The operator of a slope mower walks behind a hot upright muffler. A cover must keep sleeves and arms from brushing against it, from behind and from the left, and still let it cool.

Origin: the muffler's axis at its lower end; x to the right, y forward, angles from x toward y.

- The muffler is 140 mm across and 363 mm high.
- Four posts with M5 threads end at radius 82.3 mm: at 124° and 168°, heights 19 and 353 mm.
- A flat stay has its rear face at y = −26 mm, with M5 threads at x = 90 mm, heights 109, 163, 200 and 253 mm.
- The exhaust pipe and the brackets to the engine leave on the right and in front, which must stay open.
- Engine vibration of 30 to 60 Hz; rain; several hundred degrees at the muffler.
- 40 a year.

One sheet of 1.5 mm stainless 304 does this without paint that would burn. It is laser-cut, its flange is folded, and then it is rolled to 84 mm outside radius. That leaves 12.5 mm of air over the muffler.

The curve runs from 115° to 335°, round the left and the rear, and leaves the engine side open. The flange lies flat on the stay with four screws. Four more screws hold the far side on the posts, so that no long edge hangs free to shake. The post holes are 6.6 mm for M5 screws, which leaves room for heat to move the sheet.

Eight slanted slots, 17 mm wide, let heat out. A fingertip can pass them, so the shield guards against brushing contact only.

The model, in build123d:

```python
"""Shield. x and y start at the muffler's axis, but z starts at the floor, 555 mm below the muffler's lower end."""

from math import acos, cos, degrees, radians, sin, tan
from build123d import *

X, Y, Z = Vector(1, 0, 0), Vector(0, 1, 0), Vector(0, 0, 1)
CLEAR = {3: 3.4, 4: 4.5, 5: 5.5, 6: 6.6, 8: 9, 10: 11, 12: 13.5, 16: 17.5, 20: 22}  # clearance holes, ISO 273 medium
MUFFLER_D = 140
MUFFLER_T = 1.5
SHIELD_R, SHIELD_Z, SHIELD_ARC, SHIELD_FLANGE_X = 84, (556, 932), (115, 335), 100
SHIELD_SCREW_X = 90
SHIELD_SCREWS = (664, 718, 755, 808)
SLOT_W, SLOT_Z, SLOT_RISE, SLOT_SPANS = 17, (603, 680, 757, 834), 58, ((270, 318), (150, 195))
SHIELD_POSTS = [(angle, z) for angle in (124, 168) for z in (574, 908)]


def at(point, z=Z, x=None):
    """A place: its origin, and the way that its z (and x) point."""
    z = Vector(z).normalized()
    x = Vector(x) if x is not None else (X if abs(z.X) < 0.9 else Y)
    return Location(Plane(origin=point, x_dir=x - z * x.dot(z), z_dir=z))


def polar(r, angle):
    return r * cos(radians(angle)), r * sin(radians(angle))


def face_through(points, radii):
    face = Face(Wire.make_polygon(points))
    for point, radius in zip(points, radii):
        if radius:
            face = face.fillet_2d(radius, [face.vertices().sort_by_distance(point)[0]])
    return face


def outline(corners, plane=Plane.XY):
    """A sketch through corners (u, v) or (u, v, radius)."""
    face = face_through([plane.from_local_coords((c[0], c[1], 0)) for c in corners], [c[2] if len(c) > 2 else 0 for c in corners])
    return face if face.normal_at().dot(plane.z_dir) > 0 else -face


def drill(starts, way, d, depth):
    """Holes from each start, along a way."""
    add([Solid.make_cylinder(d / 2, depth, Plane(at(start, way))) for start in starts], mode=Mode.SUBTRACT)


def folded(t, r, metal, *panels):
    """Sheet of thickness t, bent at the inner radius r. A panel is a list of corners (x, y, z) or (x, y, z, radius) on one
    face of the sheet; metal points from the first panel into the sheet; each further panel's first edge lies on an edge of an earlier one."""
    sharp = [[Vector(c[:3]) if isinstance(c, tuple) else c for c in panel] for panel in panels]
    flat, into, bends, done = [list(panel) for panel in sharp], [Vector(metal).normalized()], [], set()

    def inward(panel, k):
        normal = sum((a.cross(b) for a, b in zip(panel, panel[1:] + panel[:1])), Vector())
        return normal.cross(panel[(k + 1) % len(panel)] - panel[k]).normalized()

    def set_back(p, k, by):
        panel, way, n = flat[p], inward(sharp[p], k), len(flat[p])
        if (p, k) not in done:
            for corner, beside in ((k, k - 1), ((k + 1) % n, (k + 2) % n)):
                run = panel[beside] - panel[corner]
                panel[corner] = panel[corner] + run * (by / run.dot(way))
        done.add((p, k))

    def carries(panel, k, a, b):
        start, run = panel[k], panel[(k + 1) % len(panel)] - panel[k]
        return 0 < ((a + b) / 2 - start).dot(run) < run.dot(run) and all((point - start).cross(run.normalized()).length < 1e-3 for point in (a, b))

    for c, child in list(enumerate(sharp))[1:]:
        p, k = next((p, k) for p in range(c) for k in range(len(sharp[p])) if carries(sharp[p], k, *child[:2]))
        out, on = -inward(sharp[p], k), inward(child, 0)
        about, angle = out.cross(on).normalized(), degrees(acos(out.dot(on)))
        radius = r + t if on.dot(into[p]) > 0 else -r
        into.append(into[p].rotate(Axis((0, 0, 0), about), angle))
        set_back(p, k, abs(radius) * tan(radians(angle / 2)))
        set_back(c, 0, abs(radius) * tan(radians(angle / 2)))
        bends.append((p, k, c, about, angle, radius))
    solids = [Solid.extrude(face_through(points, [c[3] if isinstance(c, tuple) and len(c) > 3 else 0 for c in panel]), way * t) for points, panel, way in zip(flat, panels, into)]
    for p, k, c, about, angle, radius in bends:
        root = flat[p][k]
        spans = [sorted((point - root).dot(about) for point in edge) for edge in ((root, flat[p][(k + 1) % len(flat[p])]), flat[c][:2])]
        a, b = root + about * max(spans[0][0], spans[1][0]), root + about * min(spans[0][1], spans[1][1])
        solids.append(Solid.revolve(Face(Wire.make_polygon([a, b, b + into[p] * t, a + into[p] * t])), angle, Axis(root + into[p] * radius, about)))
    add(solids[0].fuse(*solids[1:], tol=1e-4))


def strip(t, r, profile, low, high, plane, left=True):
    """A strip bent along a profile of (u, v), from low to high across; the metal lies left of the profile, or right of it."""
    spot = lambda c, w: plane.from_local_coords((c[0], c[1], w))
    metal = plane.z_dir.cross(spot(profile[1], 0) - spot(profile[0], 0)) * (1 if left else -1)
    folded(t, r, metal, *([spot(a, low), spot(a, high), spot(b, high), spot(b, low)] for a, b in zip(profile, profile[1:])))


SHIELD_BEND = 360 - SHIELD_ARC[1]
SHIELD_Y = round(-SHIELD_R * sin(radians(SHIELD_BEND)) + 8, 1)  # the flange's rear face
ON_POSTS = [at((*polar(MUFFLER_D / 2, angle), z), (*polar(1, angle), 0), Z) for angle, z in SHIELD_POSTS]


def wrapped(flat, radius, angle):
    """A cut-out of the flat blank, square to the sheet, as it lies at an angle in a shell rolled to a radius."""
    ends = [Wire([Edge.make_spline([(r, r * tan(p.X / radius), p.Y) for p in edge.positions([k / 12 for k in range(13)])], parameters=list(range(13))) for edge in flat.order_edges()]) for r in (0.65 * radius, 1.15 * radius)]
    return Rot(0, 0, angle) * Solid.make_loft(ends, ruled=True)


def wrapped_slot(span, z):
    with BuildSketch() as flat:
        SlotCenterPoint((0, z + SLOT_RISE / 2), (SHIELD_R * radians(span[1] - span[0]) / 2, z + SLOT_RISE), SLOT_W)
    return wrapped(flat.wire(), SHIELD_R, sum(span) / 2)


edge = Vector(*polar(SHIELD_R, SHIELD_ARC[1]))
onward = Vector(*polar(1, SHIELD_ARC[1] + 90))
corner = edge + onward * ((SHIELD_Y - edge.Y) / onward.Y)
start = Plane(origin=(0, 0, 0), x_dir=(*polar(1, SHIELD_ARC[0]), 0), z_dir=(*polar(1, SHIELD_ARC[0] - 90), 0))
with BuildPart() as part:
    revolve(outline([(r, z) for r, z in zip((SHIELD_R - MUFFLER_T, SHIELD_R, SHIELD_R, SHIELD_R - MUFFLER_T), (SHIELD_Z[0], *SHIELD_Z, SHIELD_Z[1]))], start), Axis.Z, SHIELD_ARC[1] - SHIELD_ARC[0])
    strip(MUFFLER_T, 2, [(edge.X, edge.Y), (corner.X, corner.Y), (SHIELD_FLANGE_X, SHIELD_Y)], *SHIELD_Z, Plane.XY)
    add([wrapped_slot(span, z) for span in SLOT_SPANS for z in SLOT_Z], mode=Mode.SUBTRACT)
    drill([(SHIELD_SCREW_X, SHIELD_Y, z) for z in SHIELD_SCREWS], Y, CLEAR[5], MUFFLER_T)
    for post in map(Plane, ON_POSTS):
        drill([post.origin], post.z_dir, CLEAR[6], SHIELD_R)

result = part.part
```
